A toothed belt would wander off its pulley without a rim at each end. The pulley is cut from toothed bar and has none of its own.

- Pulley: aluminium, 60.35 mm over the teeth, with a step 56.09 mm across and 1 mm long at each end.
- Belt: its back runs at 62.6 mm diameter.
- The pulley turns in a fixed housing with a 72 mm bore.
- The rims may not stand out beyond the pulley's ends, where other parts pass closely.
- They must stay on without screws or glue, at up to 430 rpm with constant reversing.
- The belt only brushes against them.
- Both ends use the same piece: 2,000 a year.

A plain ring, pressed on the step, does the job. Its bore is 56.00 mm, which gives 0.09 mm of interference. The stress is at most 69,000 × 0.09 / 56 = 111 MPa, well below the 275 MPa yield of 6061-T6. Ring and pulley are both aluminium, so warmth doesn't loosen the fit.

Thickness is 1 mm, the length of the step, so the ring ends flush with the pulley. The outside is 66 mm: it stands 1.7 mm above the belt's back and keeps 3 mm from the housing.

I turn it, since the press fit needs an accurate bore. A 0.3 mm chamfer on one side of the bore starts it on the step. That side goes toward the teeth, at either end.

CAD program (FreeCAD, mm):

```python
"""Spline flange."""

import FreeCAD as App
import Part
from FreeCAD import Vector

FLANGE_T = 1
FLANGE_LEAD_IN = 0.3
SPLINE_FLANGE = {"outer": 66, "bore": 56}


def seat(body, d, z_face, z_floor, lead):
    """A bore with a lead-in chamfer."""
    bore = Part.makeCylinder(d / 2, z_face - z_floor, Vector(0, 0, z_floor))
    lead_in = Part.makeCone(d / 2, d / 2 + lead, lead, Vector(0, 0, z_face - lead))
    return body.cut(bore).cut(lead_in)


flange = SPLINE_FLANGE

part = Part.makeCylinder(flange["outer"] / 2, FLANGE_T)
part = seat(part, flange["bore"], FLANGE_T, 0, FLANGE_LEAD_IN)

result = part.removeSplitter()
Part.show(result)
```
